The ram of a punch press hits its tools through a striker, which can be replaced when it wears. Distances are down from the ram's end face, with the ram raised.

- Ram: its end is 87 mm across. In it is an M30 x 2 thread 38 mm deep, then a 28 mm bore to a depth of 64 mm. A cross hole for a 12 mm pin lies 46 mm inside. Two flats 80 mm apart let a spanner hold the ram.
- Tools: their struck ends lie at 59.5 mm, after 12 mm of free travel. The ram's stroke is 40 mm.
- Struck ends are 10 to 48 mm across. The largest takes 307 kN, the smallest π x 10 x 6 x 350 = 66 kN.
- The nearest neighbouring tool's axis is 54.4 mm away. It has a head of 40 mm, and its top also lies at 59.5 mm, so the striker dips beside it.
- It must not work loose at 410 hits a minute, or at 205 with full force.
- 40 a year.

The smallest tool decides the material. It presses 66 kN on to an end of 10 mm: 66,000 / 78.5 = 840 MPa, at every hit. I turn the striker from S7, a shock-resisting tool steel, and induction-harden its face.

The lower end is 56 mm across, and its chamfer leaves a flat face of 52 mm. That covers the largest struck end, 48 mm, and the lower end passes the neighbouring tool's head with 6.4 mm to spare. The body reaches its full 80 mm only where it stays above that tool, even at full stroke. The face lies 47.5 mm below the ram, which gives the 12 mm of free travel.

The shoulder of 80 mm bears on the ram's end, so the thread carries none of the blow: 307,000 / 3890 = 79 MPa. The stem is 60 mm long in a hole of 64 mm, so the shoulder seats first.

Flats 70 mm apart take a spanner to draw it tight. A 12 mm pin through the plain end of the stem then keeps it from unscrewing. The thread can stop the stem at any angle, so a cross hole made beforehand would miss the ram's. Each new striker therefore comes without one: drill and ream it to 12 mm through the ram's hole once the striker is tight. Only the face is hardened, so the stem can still be drilled.

The part in build123d (millimetres):

```python
"""Striker. z is the height over the floor; the ram's end face lies at RAM_END_Z, and the striker's face points down."""

from build123d import *

SIDES = (-1, 1)
PASS_Z = 970
FEED_GAP = 22
UPPER_Z = PASS_Z + FEED_GAP
TOOL_L = 207.5
TIP_Z = UPPER_Z + 1
TOOL_TOP = TIP_Z + TOOL_L
RAM_STROKE = 40
TOOL_STROKE = 28
STRIKER_Z = TOOL_TOP + RAM_STROKE - TOOL_STROKE
RAM_END_Z = 1260


def about(middle, size):
    return middle - size / 2, middle + size / 2


ADD = Mode.ADD
CUT = Mode.SUBTRACT


def outline(points, plane=Plane.XY):
    """A polygon; a third number rounds that corner, or chamfers it if it is negative."""
    with BuildSketch(plane) as s:
        Polygon(*[q[:2] for q in points], align=None)
        for u, v, r in (q for q in points if len(q) == 3 and q[2]):
            (fillet if r > 0 else chamfer)(s.vertices().sort_by_distance((u, v, 0))[0], abs(r))
    return s.sketch


def rectangle(u, v, r=0):
    return [(u[0], v[0], r), (u[1], v[0], r), (u[1], v[1], r), (u[0], v[1], r)]


def block(x, y, z, mode=ADD):
    with Locations(tuple(sum(s) / 2 for s in (x, y, z))):
        Box(*(abs(s[1] - s[0]) for s in (x, y, z)), mode=mode)


def turned(points, mode=ADD):
    """A profile of (diameter, z) revolved about z."""
    revolve(outline([(q[0] / 2, *q[1:]) for q in points], Plane.XZ), Axis.Z, mode=mode)


STRIKER_THREAD = (30, 2)
STRIKER_STEM = (34, 60)
STRIKER_PILOT = 26  # the pin's hole is drilled and reamed here through the ram's, once the striker is tight

(d, pitch), (threaded_to, top) = STRIKER_THREAD, (RAM_END_Z + z for z in STRIKER_STEM)
with BuildPart() as p:
    turned([(0, STRIKER_Z), (56, STRIKER_Z, -2), (56, RAM_END_Z - 22), (80, RAM_END_Z - 14), (80, RAM_END_Z, -1), (d, RAM_END_Z), (d, threaded_to, -1.5),
            (STRIKER_PILOT, threaded_to), (STRIKER_PILOT, top, -1), (0, top)])
    turned(rectangle((d - 1.5 * pitch, d + 3), (RAM_END_Z, RAM_END_Z + 2 * pitch), pitch / 2), CUT)  # run-out
    for s in SIDES:
        block(about(0, 80), (s * 35, s * 45), (RAM_END_Z - 22, RAM_END_Z), CUT)  # spanner flats

result = p.part
```
